Job: the rudder of a light model plane, taped to the fin on its right face. Use the foot of the hinge line as datum, with heights along the line, which leans 4° forward.

The fin is 2 mm thick. Its rear edge stands 0.5 mm ahead of the line, and it ends 47 mm up, where its top runs 18 mm forward. We want part of the rudder to reach forward over the fin, to ease the air load. Below, the body's end lies 4.3 mm under the foot at 4.2 mm behind it and falls away to 10.8 mm under at 11.8 mm behind.

The control horn enters from the right, 5 mm up, with a spike of 4 x 3 mm from 5.5 to 9.5 mm behind the line. Travel is 25° to each side; the air load is about 2 mN m. This is the far end of the tail, so keep it light. 30,000 a year.

Two millimetres of foam sheet carries this small load, and a steel-rule die cuts the outline and the horn's slot in one stroke. A moulding would have to be about 3 mm thick and so half as heavy again, where weight hurts most.

Thin sheet also saves a bevel. The front edge stays square, 0.5 mm behind the hinge line, so 1 mm is open between rudder and fin. With the hinge in one face, that gap closes at 2 x atan(0.5/2) = 28°, past the 25° needed.

The blade is 21.3 mm deep at the foot, and its lower edge slopes down 17° going aft, clear of the body's end. From 48 mm up it reaches 16.5 mm forward, 1 mm clear of the fin's top, and rounds off at 62.5 mm. Air on that forward part helps the servo. The slot is 4.2 x 3.1 mm, loose enough for glue.

The model, in CadQuery:

```python
"""Rudder, with x forward, y to the left and z up along the hinge line. The origin is level with the line's foot but in the middle of the sheet, 1 mm left of the line; the horn balance reaches forward over the fin."""

import math
import cadquery as cq

GLUE = 0.05
HINGE_GAP = 0.5
TAIL_T = 2
BALANCE_Z, RUDDER_CUT = 48, 17  # the balance starts so far up the hinge
RUDDER_EDGE = [(16.5, BALANCE_Z), (11.5, 55), (3.5, 61), (-4, 62.5), (-10, 60.5), (-14, 55), (-17, 46), (-20, 28), (-21.2, 4)]
RUDDER_CHORD = 21.3
SPIKE_X = (-9.5, -5.5)
SPIKE_W = 3
RUDDER_HORN_Z = 5


def tan(angle):
    return math.tan(math.radians(angle))


def horn_slot():
    return cq.Workplane(origin=(sum(SPIKE_X) / 2, 0, RUDDER_HORN_Z)).box(
        SPIKE_X[1] - SPIKE_X[0] + 0.2, 2 * TAIL_T, SPIKE_W + 2 * GLUE
    )


foot = [(-x, -x * tan(RUDDER_CUT)) for x in (RUDDER_CHORD, HINGE_GAP)]
rudder = (
    cq.Workplane("XZ", origin=(0, TAIL_T / 2, 0))
    .moveTo(*RUDDER_EDGE[0])
    .spline([*RUDDER_EDGE[1:], foot[0]], includeCurrent=True)
    .lineTo(*foot[1])
    .lineTo(-HINGE_GAP, BALANCE_Z)
    .close()
    .extrude(TAIL_T)
    .cut(horn_slot())
)

result = rudder
```
